- Closes the gear housing on a small robot's drive wheel, and holds the outer ends of two gear pins.
- Datum: wheel axle; positions are (rearward, up). Depth runs outboard from the housing's rim.
- Rim: about 1.6 mm wide, round arcs of 15.3 mm at (-52, 11.5), 18.5 at (-22.3, -2.0), 20.6 at (0, 0) and 14.9 at (-37.0, 10.9), joined by tangents.
- Pins: 2.5 mm across, at (-37.0, 10.9) and (-22.3, -2.0), standing 1.3 mm above the rim. They must not walk out.
- Gears end 0.2 mm below the rim, and the wheel's axle 6 mm below it.
- Screw bosses at (-65, 11.5), (-45.7, -7.1) and (11, 18.8), for 2.2 mm tapping screws with heads 1.8 mm high.
- A fixed wall stands 3.1 mm from the rim at its nearest; the housing swings past it, with about 0.3 mm of side play either way on its pivot.
- Load: up to 35 N sideways on a pin's end at stall.
- Hair and dust outside, grease inside; 60,000 a year.

With 3.1 mm to the wall, there is no room for bosses on the outside. The lid is a flat plate of 2.5 mm, and everything happens within that thickness.

Each pin gets a blind hole 1.5 mm deep, which leaves 1 mm of plate over it. That shuts the pin in without a clip, and 0.2 mm of spare depth lets the lid close on the rim. At stall, 35 N on 2.5 x 1.3 mm presses with 11 MPa. Glass-filled nylon takes that, and it is stiff enough to keep the gears in mesh.

The screw heads sink 1.8 mm, so they are flush, with 0.7 mm of plate between them and the bosses. In seats of 1.4 mm they would stand 0.4 mm proud and about 0.2 mm from the wall; the housing's side play is about 0.3 mm, so the clearance would be 0.1 mm short and the heads could scrape the wall. With flush heads, 0.3 mm stays free at full side play. Round ears widen the plate at the screws. The axle ends inside, so the plate has no opening for hair to enter. All holes run square to the plate, and a two-part mould without slides makes it.

CAD program (CadQuery, mm):

```python
"""Left gear lid. x is rearward and y up, from the floor under the wheel's axle; the axle is at y = 34.
z runs outboard, and the housing's rim is at z = 14.5."""

import math
import cadquery as cq

SMALL_CLEAR = 2.4
SMALL_BOSS = 4.6
STAGES = ((0.5, 12, 48), (0.6, 13, 52), (0.8, 12, 44))
CASE_DEPTH, CASE_LID, LID_SEAT = 14.5, 2.5, 15.2      # screw heads of 1.8 lie flush, clear of the wall outboard
GEAR_PIN_D = 2.5
GEAR_PIN_L = 15
GEAR_PIN_FLOOR = 0.8
WHEEL_D = 68
AXLE = (0, WHEEL_D / 2)
WHEEL_MOTOR = (-52, 45.5)
GEARCASE_SCREWS = ((-65, 45.5), (-45.7, 26.9), (11, 52.8))


def polar(r, angle, centre=(0, 0)):
    return centre[0] + r * math.cos(math.radians(angle)), centre[1] + r * math.sin(math.radians(angle))


def bearing_of(a, b):
    return math.degrees(math.atan2(b[1] - a[1], b[0] - a[0]))


def meeting(a, ra, b, rb):
    """The point at ra from a and rb from b, left of the line from a to b."""
    d = math.dist(a, b)
    return polar(ra, bearing_of(a, b) + math.degrees(math.acos((ra * ra + d * d - rb * rb) / (2 * ra * d))), a)


def lobes(plane, *circles):
    """The outline that a band takes round circles (centre, radius), given anticlockwise."""
    pairs = list(zip(circles, circles[1:] + circles[:1]))
    outs = [bearing_of(a, b) - math.degrees(math.acos((ra - rb) / math.dist(a, b))) for (a, ra), (b, rb) in pairs]
    outline = plane.moveTo(*polar(circles[0][1], outs[0], circles[0][0]))
    for k, (_, (b, rb)) in enumerate(pairs):
        start, end = outs[k], outs[k] + (outs[(k + 1) % len(outs)] - outs[k]) % 360
        outline = (
            outline.lineTo(*polar(rb, start, b))
            .threePointArc(polar(rb, (start + end) / 2, b), polar(rb, end, b))
        )
    return outline.close()


def centres(stage):
    return stage[0] * (stage[1] + stage[2]) / 2


SECOND_GEAR = polar(centres(STAGES[2]), 185, AXLE)
FIRST_GEAR = meeting(WHEEL_MOTOR, centres(STAGES[0]), SECOND_GEAR, centres(STAGES[1]))


def gear_lid(plan, pins, screws):
    """Feature: the lid of a spur gearbox."""
    rim = cq.Workplane("XY", origin=(0, 0, CASE_DEPTH))
    bosses = rim.pushPoints(screws).circle(SMALL_BOSS / 2 + 1).extrude(CASE_LID)
    pin_holes = (
        rim.pushPoints(pins)
        .circle((GEAR_PIN_D + 0.05) / 2)
        .extrude(GEAR_PIN_FLOOR + GEAR_PIN_L + 0.2 - CASE_DEPTH)
    )
    return (
        lobes(rim, *plan)
        .extrude(CASE_LID)
        .union(bosses)
        .cut(pin_holes)
        .faces(">Z")
        .workplane(origin=(0, 0, 0))
        .pushPoints(screws)
        .cboreHole(SMALL_CLEAR, 4.5, CASE_DEPTH + CASE_LID - LID_SEAT)
    )


def gearcase_plan(inset=0.0):
    return (WHEEL_MOTOR, 15.5 - inset), (SECOND_GEAR, 18.7 - inset), (AXLE, 20.8 - inset), (FIRST_GEAR, 15.1 - inset)


result = gear_lid(gearcase_plan(0.1), (FIRST_GEAR, SECOND_GEAR), GEARCASE_SCREWS)
```
